An upright on a lifting arm is made of two parallel steel plates. This part closes its front and carries two hydraulic fittings. Heights are from the lower link's pin; sideways sizes are from the middle of the gap.

- The plates stand 100 mm apart. The outboard one reaches 130 mm below the pin, the inboard one only 64.
- A lid closes the top, its upper face 613 mm above the pin.
- Two M16 elbows pass through, 26 mm outboard, 48 and 78 mm up. Their studs are 35 mm long and also take an 8 mm lock nut and at least 10 mm of the hose's nut.
- A tilt cylinder puts 16 kN into the inboard plate; half of it must be able to cross to the other.
- Outdoors, wet. 40 a year.

This is a flat closing plate, so I laser-cut it from S355 and weld it between the two sides. It is 100 mm wide and ends level with the lid at 613 mm.

The elbows limit its thickness: 35 - 8 - 10 leaves 17 mm at most. I choose 15 mm, which leaves 12 mm of thread for the hose's nut. Strength doesn't decide it. Eight kN crossing 677 mm of 15 mm plate is 0.8 MPa.

At the foot, the outboard half runs on to 130 mm below the pin and backs the longer plate's edge. The inboard half stops at 64 with its own plate. The step lies in the middle, with a 25 mm radius in its inner corner so that no sharp notch is left. The elbows get plain 16.5 mm holes, since their lock nuts hold them.

The model, in FreeCAD:

```python
"""Right upright front."""

import math
import FreeCAD as App
import Part
from FreeCAD import Vector

PLATE = 15
ARM_GAP = 100  # between the plates that carry a link
UPRIGHT_FOOT = -130
UPRIGHT_NOTCH = -64
UPRIGHT_TOP = 617
ELBOW_X = 26
ELBOW_Z = (78, 48)

LID_Z = UPRIGHT_TOP - 4
side = -1

w = side * ARM_GAP / 2
r = 25
bend = r * (1 - math.sqrt(0.5))

notch_start = Vector(-side * r, 0, UPRIGHT_NOTCH)
notch_middle = Vector(-side * bend, 0, UPRIGHT_NOTCH - bend)
notch_end = Vector(0, 0, UPRIGHT_NOTCH - r)

arc = Part.Arc(notch_start, notch_middle, notch_end).toShape()
lines = Part.makePolygon([
    notch_end,
    Vector(0, 0, UPRIGHT_FOOT),
    Vector(w, 0, UPRIGHT_FOOT),
    Vector(w, 0, LID_Z),
    Vector(-w, 0, LID_Z),
    Vector(-w, 0, UPRIGHT_NOTCH),
    notch_start,
])
outline = Part.Face(Part.Wire([arc] + lines.Edges))
part = outline.extrude(Vector(0, PLATE, 0))

for z in ELBOW_Z:
    part = part.cut(Part.makeCylinder(16.5 / 2, PLATE, Vector(side * ELBOW_X, 0, z), Vector(0, 1, 0)))

result = part
Part.show(result)
```
